A site machine's cabinet has two side doors, and each swings on a pin above and a pin below; this part holds one pin and bridges the wall and the seal frame behind it. The wall is 1.5 mm thick with an opening 377 mm wide, and the seal frame's front face lies 20 mm behind the wall's inner face. The frame reaches 10 mm beyond the opening on three sides; toward the hinge it is open, and ends 40 mm short of the opening's edge. Measured from the wall's outer face and the opening's edge, the hinge axis is 8.5 mm in and 12 mm along. The pin is a grooved pin with a round head (ISO 8746), 5 mm in diameter and 12 mm long. A door weighs about 2.3 kg, so it pulls sideways on each pin with some 10 N, and the lower pin's support also carries the weight. Splashes reach it when the door is open. 800 are needed a year.

The 1.5 mm wall is too thin to hold a pin, and it doesn't reach the hinge axis. A flat strip of 4 mm S235 does both jobs: it gives the pin 4 mm of grip and spans the 20 mm from wall to seal frame.

The strip is 397 mm long, so it runs 10 mm past the opening at each end. One long edge backs the wall and the other meets the seal frame, so it can be welded to both. The last 50 mm at the hinge end, where the pin sits, have only the wall to be welded to. Paint protects the steel from splashes.

The blank is laser-cut. The pin's hole is drilled in a jig, because a laser-cut hole is not accurate enough for a press fit. A grooved pin needs no reamed hole, but one of its nominal size, 5 mm H11 (5.00 to 5.075 mm). A hole of 4.98 mm, as reamed for a plain dowel, would be 0.02 mm too small for that. The hole lies 7 mm from the strip's front edge and 22 mm from its end. The same part serves above and below, left and right, turned over as needed.

The model, in FreeCAD:

```python
"""Door sill.

x = 0 is the wall's outer face, and the cabinet's inside lies at -x; y = 0 is the middle of the opening, and the hinge lies toward +y; z = 0 is the middle of the strip's thickness. DOOR_Y and HINGE_Y count from the cabinet's front.
"""

import FreeCAD as App
import Part
from FreeCAD import Vector

SKIN = 1.5
PIN_HOLE = 5  # H11, for a grooved pin
DOOR_Y = 211.5
DOOR_W = 377
HINGE_Y = 388
HINGE_IN = 8.5
SILL_W = 20
SILL_T = 4
SILL_OVER = 10

sill = Part.makeBox(SILL_W, DOOR_W + 2 * SILL_OVER, SILL_T, Vector(-SKIN - SILL_W, -DOOR_W / 2 - SILL_OVER, -SILL_T / 2))
sill = sill.cut(Part.makeCylinder(PIN_HOLE / 2, SILL_T, Vector(-HINGE_IN, HINGE_Y - DOOR_Y, -SILL_T / 2)))  # holds the hinge pin

result = sill
Part.show(result)
```
